Two of these hold the ends of a fixed reel spindle, one on each side plate of a trolley; 600 a year.

The datum is the plate's inner face, with the spindle's axis as centre. The plate is 3 mm sheet with two 6.6 mm holes 30 above and 30 below the axis; M6 × 12 bolts come through from outside. The spindle is 19.96 mm in diameter, plain, and ends 0.5 from the plate. On one side a collar on the spindle reaches to 21 from the plate, and the same part has to fit there too.

Reel and shaft weigh 29 kg. Allow for one end taking all of it, three times over on bumps. A friction drag puts 7 N·m on the spindle, shared by the two ends, and the spindle must not turn or creep sideways. Splashes of water and grease are normal.

Three times 29 kg is 853 N on 3 mm sheet, so the spindle needs a long seat and the load a wide foot. I mill an oval flange from 6061 flat bar, ream it to 20 and anodise it.

The foot is 9 thick with an ear of radius 9 at each bolt. The ears are tapped M6 right through: the bolts have 9 left after the plate and fill the thread, and no nuts are needed inside.

A 34 mm boss makes the seat 20 long in all and stops 1 short of the collar. The spindle's end is chamfered, so pressure on the seat is 853 / (20 × 18.5) = 2.3 MPa.

One M6 set screw, 14.5 from the plate and so clear above the foot, locks the spindle both ways. Its share of the drag is 3.5 N·m at a radius of 10, or 350 N of grip, so it has to be done up firmly.

CAD program (CadQuery, mm):

```python
"""Spindle flange."""

import math
import cadquery as cq

DRAG_BORE = 20
MOUNT_PITCH, MOUNT_EAR_R, MOUNT_T, MOUNT_BOSS_D, MOUNT_H = 60, 9, 9, 36, 20

MOUNT_SET_Z = (MOUNT_T + MOUNT_H) / 2


def mount_outline():
    """An oval flange: straight flanks from the boss to both ears."""
    lean = math.asin((MOUNT_BOSS_D / 2 - MOUNT_EAR_R) / (MOUNT_PITCH / 2))
    boss_x, boss_y = MOUNT_BOSS_D / 2 * math.sin(lean), MOUNT_BOSS_D / 2 * math.cos(lean)
    ear_x = MOUNT_PITCH / 2 + MOUNT_EAR_R * math.sin(lean)
    ear_y = MOUNT_EAR_R * math.cos(lean)
    tip = MOUNT_PITCH / 2 + MOUNT_EAR_R
    return (
        cq.Workplane("XY")
        .moveTo(-boss_x, -boss_y)
        .threePointArc((0, -MOUNT_BOSS_D / 2), (boss_x, -boss_y))
        .lineTo(ear_x, -ear_y)
        .threePointArc((tip, 0), (ear_x, ear_y))
        .lineTo(boss_x, boss_y)
        .threePointArc((0, MOUNT_BOSS_D / 2), (-boss_x, boss_y))
        .lineTo(-ear_x, ear_y)
        .threePointArc((-tip, 0), (-ear_x, -ear_y))
        .close()
    )


def make_spindle_flange():
    boss = cq.Workplane("XY").circle(MOUNT_BOSS_D / 2 - 1).extrude(MOUNT_H)
    set_hole = cq.Workplane("YZ", origin=(0, 0, MOUNT_SET_Z)).circle(3).extrude(MOUNT_BOSS_D / 2)
    return (
        mount_outline()
        .extrude(MOUNT_T)
        .union(boss)
        .faces(">Z")
        .workplane(origin=(0, 0, 0))
        .hole(DRAG_BORE)
        .rarray(MOUNT_PITCH, 1, 2, 1)
        .hole(2 * 3)
        .cut(set_hole)
    )


result = make_spindle_flange()
```
